Round each drive wheel of a carrier, a raised trim covers the cut edges of body and skirt. This piece is the half on one side of the wheel, from straight above it down to the skirt's foot. x is measured from the wheel axle, y outward from the centre line, z from the floor (mm).

- The skirt, z 21 to 95.5, has its inner face at y 302 and a round opening of R100.5 about x 0, z 82. The piece stays on the skirt.
- The cover above begins at z 96 with its outer face at y 305. It is 3 thick, leans in by 3° and has an opening of R100.2 about the same centre. It is taken off for service, upward or lengthwise away from the wheel, and must slide over the piece.
- The other half begins 0.5 beyond x 0.
- The wheel, 150 across with its axle at z 75, must come out sideways. Its rocker lets it rise 8 from there, and drop 5.6 when the carrier is jacked up.
- Room: y 295 to 315, but the base plate, z 20 to 28, reaches out to y 301 from 90 beside the axle.
- Scuffs, dry air. 600 a year.

The hollow, flared shape with a hidden edge would take several formed and glued pieces. At 600 a year a small injection mould for ABS pays for itself.

The section is a channel, open toward the vehicle, with walls of 2.5. It rises from R100 at the body to a lip of R86 at y 312. The bore of R81 narrows to R80.6 at the back. With the axle at z 75, that leaves about 5 beside the wheel at axle height and only 0.4 at the foot, too little to count on. Hanging 5.6 lower on a jacked-up carrier, the wheel would foul the foot by about 3.5. So the service instructions must have the rocker propped up first, until the wheel is 7 above its ride height: it is then concentric with the bore and clears it by 5.6 all round.

A flange reaches to R110 behind skirt and cover. It is glued to the skirt over a gap of 0.1, which widens to 0.5 over the skirt's top 8. Behind the cover it lies 0.6 back, so the cover's edge clears the flange's root radius as it slides past. The flange is 2 thick, thinning to 1.4 at its rim above the wheel, and its root has R1.25. At 80% of the wall it is thicker than the 50 to 60% that avoids sink marks, but they fall inside the channel, out of sight.

The two ends are closed by walls with 1° of draft. The flange stops at z 32 on a 5° face, where the mould shuts off.

The part in FreeCAD (millimetres):

```python
"""Arch trim A. Outward is -y here, and the piece lies on the -x side of the axle."""

import FreeCAD as App
import Part
from FreeCAD import Vector
from math import cos, hypot, radians, sin, tan

T3 = 3.04
T8 = 7.94
CLEARANCE = 20
HALF_W = 305
SKIRT_FOOT = 21
BELT = 96
LEAN = 3
WALL = 3
SEAM = 0.5
PANEL_BOND = 0.1
STRIPE_Z = 106
ARCH_Z = 82
ARCH_R = 100
ARCH_LIP_R = 86
ARCH_BORE = 81
ARCH_Y = 312
ARCH_BACK = 295
ARCH_FLANGE, ARCH_FLANGE_T, ARCH_FLANGE_END, SHUT_OFF = 10, 2, 32, 5
ARCH_WALL, ARCH_SET_BACK = 2.5, 0.6  # the flange lies so far behind the cover that the cover's edge clears its root radius
FLOOR = CLEARANCE + T8


def lean_at(z):
    return max(z - BELT, 0) * tan(radians(LEAN))


def on_side(side, z, inset=0.0):
    """The plane on the body's side wall at height z, as a point and the outward normal."""
    tip = radians(LEAN) if z > BELT else 0
    normal = Vector(0, side * cos(tip), sin(tip))
    return Vector(0, side * (HALF_W - lean_at(z)), z) - normal * inset, normal


def keep_below(shape, origin, normal):
    """The part of a solid that lies behind a plane."""
    block = Part.makeBox(1000, 1000, 1000, Vector(-500, -500, 0))
    block.Placement = App.Placement(origin, App.Rotation(Vector(0, 0, 1), normal))
    return shape.cut(block).Solids[0]


def keep_above(shape, origin, normal):
    return keep_below(shape, origin, normal * -1)


def outline_of(points, radius=0.0, sharp=()):
    """A polygon at the axle's height with rounded corners, but for those whose numbers are in sharp."""
    points = [Vector(x, y, ARCH_Z) for x, y in points]
    corners = []
    for k, p in enumerate(points):
        if not radius or k in sharp:
            corners.append((p,))
            continue
        a = (points[k - 1] - p).normalize()
        b = (points[(k + 1) % len(points)] - p).normalize()
        half = a.getAngle(b) / 2
        setback = radius / tan(half)
        middle = p + (a + b).normalize() * (radius / sin(half) - radius)
        corners.append((p + a * setback, middle, p + b * setback))
    edges = []
    for k, corner in enumerate(corners):
        if len(corner) == 3:
            edges.append(Part.Arc(*corner).toShape())
        edges.append(Part.LineSegment(corner[-1], corners[(k + 1) % len(corners)][0]).toShape())
    return Part.Face(Part.Wire(edges))


def turned(outline):
    """An outline revolved about the axle."""
    return outline.revolve(Vector(0, 0, ARCH_Z), Vector(0, 1, 0), 360)


def flange_end(side):
    return Vector(0, side * ARCH_BACK, ARCH_FLANGE_END), Vector(0, -side * tan(radians(SHUT_OFF)), 1)


def flange_faces(side, depth=0.0):
    """The planes of a flange's face behind the cover and behind the skirt, or those that lie so deep under it."""
    return [on_side(side, STRIPE_Z, WALL + ARCH_SET_BACK + depth), on_side(side, FLOOR, T3 + PANEL_BOND + depth)]


def flange_root(edges, planes):
    """The edges in which these planes meet the arch's outer wall."""
    def on_root(p):
        return abs(hypot(p.x, p.z - ARCH_Z) - ARCH_R) < 0.5 and any(abs((p - origin).dot(normal)) < 0.001 for origin, normal in planes)

    def point(edge, t):
        return edge.valueAt(edge.FirstParameter + t * (edge.LastParameter - edge.FirstParameter))

    return [edge for edge in edges if all(on_root(point(edge, t)) for t in (0, 0.3, 1))]


def flange_relief(side):
    """The room behind an arch's flange, which keeps it thinner than the wall as it follows the skirt and the cover's lean."""
    back = ARCH_BACK - ARCH_WALL
    section = [(ARCH_R, back), (ARCH_R + 2 * ARCH_FLANGE, back), (ARCH_R + 2 * ARCH_FLANGE, HALF_W), (ARCH_R + 0.3, HALF_W)]
    relief = turned(outline_of([(r, side * y) for r, y in section]))
    relief = keep_below(relief, Vector(0, 0, 0), Vector(1, 0, 0))
    planes = flange_faces(side, ARCH_FLANGE_T)
    for origin, normal in planes:
        relief = keep_below(relief, origin, normal)
    return relief.makeFillet(ARCH_WALL / 2, flange_root(relief.Edges, planes))


def arch_shape(side, room=False):
    """The outer body of half a flared wheel arch, or the room inside it."""
    outer = [(ARCH_BORE - 0.4, ARCH_BACK), (ARCH_R, ARCH_BACK), (ARCH_R - 0.3, HALF_W - 1), (ARCH_LIP_R, ARCH_Y), (ARCH_BORE + 1.5, ARCH_Y), (ARCH_BORE, ARCH_Y - 1.5)]
    inner = [(ARCH_BORE + 2, ARCH_BACK), (ARCH_R - ARCH_WALL, ARCH_BACK), (ARCH_R - 0.3 - ARCH_WALL, HALF_W - ARCH_WALL), (ARCH_LIP_R - 0.7, ARCH_Y - ARCH_WALL), (ARCH_BORE + ARCH_WALL, ARCH_Y - ARCH_WALL)]
    draft, end = side * tan(radians(1)), 2 if room else 0
    arch = turned(outline_of([(r, side * y) for r, y in (inner if room else outer)], ARCH_WALL / 2 if room else 1, sharp=(0, 1)))
    if not room:  # a flange that is bonded behind the skirt, and that the cover slides over
        section = [(ARCH_R - 2, ARCH_BACK), (ARCH_R + ARCH_FLANGE, ARCH_BACK), (ARCH_R + ARCH_FLANGE, ARCH_BACK + 10), (ARCH_R - 2, ARCH_BACK + 10)]
        flange = turned(outline_of([(r, side * y) for r, y in section]))
        for origin, normal in flange_faces(side):
            flange = keep_below(flange, origin, normal)
        flange = flange.cut(flange_relief(side))
        flange = keep_above(flange, *flange_end(side))
        arch = arch.fuse(flange).removeSplitter()
    arch = keep_below(arch, Vector(-SEAM - end, side * ARCH_BACK, 0), Vector(1, draft, 0))
    arch = keep_above(arch, Vector(0, side * ARCH_BACK, SKIRT_FOOT + end), Vector(0, -draft, 1))
    if not room:
        arch = arch.makeFillet(ARCH_WALL / 2, flange_root(arch.Edges, flange_faces(side)))
    return arch


side = -1

result = arch_shape(side).cut(arch_shape(side, room=True))
Part.show(result)
```
